- Packing under the foot of a locating pin and its seat; it sets the height of the panel plane above a steel frame.
- Datum: the pin's axis.
- Above it: a seat block of 39 × 44 mm, and the pin's 34.5 mm flange, which the pin's 8.3 mm wide window cuts through on one side.
- The pin's 28 mm spigot passes through into the frame.
- So does a 2.5 mm dowel, 16.5 mm from the axis, 110° from the 39 mm direction.
- Four M5 screws pass at ±14.4 and ±17 mm.
- The screws press the flange down with about 20 kN in all.
- Weld spatter and damp; a fitter may change it on site.
- 1,000 a year.

The height must not settle, so the shim is hard 301 stainless strip, which also resists rust between two steel faces. It is 0.46 mm thick. A profile this thin is laser-cut, and tumbling takes off the burrs that would spoil the height.

The spigot's hole is 29.6 mm, 0.8 mm clear all round. The shim therefore never locates the pin; it is only squeezed. Less the gaps for the dowel and the pin's window, the ring left under the flange measures about 220 mm², so 20 kN gives 91 MPa.

A 3 mm wide notch runs outward from the hole to pass the dowel. Joined to the hole, it leaves no thin bridge of metal between them.

The outline repeats the seat's 39 × 44 mm with 3 mm corners, so nothing stands out to catch spatter. The screw holes are 5.5 mm. A change of height needs only another strip of the same outline.

The part in OpenSCAD (millimetres):

```openscad
// Seat shim.

$fn = 96;

clock_at = 16.5;
clock_way = 110;
seat_l = 39;
seat_w = 44;
seat_r = 3;
seat_screw = [14.4, 17];
seat_hole = 5.5;
shim_t = 0.46;
shim_hole = 29.6;
shim_notch = 3;
clock = clock_at * [cos(clock_way), sin(clock_way)];

function four(a, b) = [[a, b], [-a, b], [-a, -b], [a, -b]];

module seat_outline() {
    offset(r = seat_r)
        square([seat_l - 2 * seat_r, seat_w - 2 * seat_r], center = true);
}

// Passes the pin's spigot and the clocking dowel.
module shim_hole_sketch() {
    circle(d = shim_hole);
    hull() {
        circle(d = shim_notch);
        translate(clock) circle(d = shim_notch);
    }
}

module shim() {
    linear_extrude(shim_t)
        difference() {
            seat_outline();
            shim_hole_sketch();
            for (p = four(seat_screw[0], seat_screw[1]))
                translate(p) circle(d = seat_hole);
        }
}

shim();
```
